- Job: bring the output's rotation through the middle of a hollow drive to a magnet at its rear, where a sensor reads the joint's angle.
- Positions are from the output face. The output hub has a 14.1 mm bore, from 0 to 10 mm.
- From 31 to 101.5 mm the motor's hollow shaft turns round the part, with a 15 mm bore, at up to 1,600 rpm. The part itself turns at 10 rpm.
- The ring magnet has a bore of 14.05, weighs 9 g and is glued to the part from 102.1 to 106.1 mm.
- A fixed bush with a 14.1 mm bore, from 106.5 to 107.8 mm, steadies the far end.
- Nothing may disturb the magnet's field. Electronics stand beside it.
- Two a year.

The load is next to nothing, a 9 g magnet and the rub of one bush, so material matters more than strength. A steel tube would draw the magnet's field into itself. Phenolic laminate is non-magnetic and insulating, and it is sold as thin tube.

The outside is 14 mm. That slides into hub, magnet and bush, and leaves 0.5 mm all round to the fast motor shaft. Held at both ends, the tube keeps clear of it. A wall of 0.5 mm is enough for this duty and leaves the bore 13 mm open.

The tube is simply sawn to 106.5 mm. It starts 1 mm inside the hub's face, where it can't touch the driven link, and is glued over the remaining 9 mm. It ends at 107.5, so it lies 1 mm deep in the bush with 0.3 to spare.

CAD program (CadQuery, mm):

```python
"""Waist cable sleeve."""

import cadquery as cq


class Drive:
    """A joint drive. z runs from the output face to the tail, which plugs into the link that carries it."""

    def __init__(self, plate, spline, cup, ball, sleeve, motor, brake):
        self.plate = plate  # the hub's floor
        self.spline = spline  # circular spline: outside, width, bolt circle, thread
        self.cup = cup  # flexspline: pitch diameter, depth, boss, boss thickness, bolt circle, thread, count
        self.ball = ball  # rotor bearings: bore, outside, width
        self.sleeve = sleeve
        self.motor = motor  # outside, stack, end winding, stator bore, rotor bore
        self.brake = brake  # outside, length, bore, disc, bolt circle, thread, screw length

        self.spline0 = self.plate + self.cup[1]
        self.spline1 = self.spline0 + self.spline[1]
        self.front_ball = self.spline1 + 2
        self.stack0 = self.front_ball + self.ball[2] + 1 + self.motor[2]
        self.stack1 = self.stack0 + self.motor[1]
        self.rear_ball = self.stack1 + 2
        self.floor = self.rear_ball + self.ball[2] + 2
        self.board = self.floor + self.brake[1] + 1.5


WAIST = Drive(plate=10, spline=(85, 10, 75, 4), cup=(63.5, 25, 40, 5, 30, 6, 8), ball=(20, 32, 7),
              sleeve=14, motor=(70, 18, 5, 51, 40), brake=(61, 16, 32, 45, 53, 3, 12))
SLEEVE_START = 1
SLEEVE_WALL = 0.5


def sleeve_end(d):
    return d.board + 1


d = WAIST
wall = SLEEVE_WALL

sleeve = (
    cq.Workplane("XY", origin=(0, 0, SLEEVE_START))
    .circle(d.sleeve / 2)
    .circle(d.sleeve / 2 - wall)
    .extrude(sleeve_end(d) - SLEEVE_START)
)

result = sleeve
```
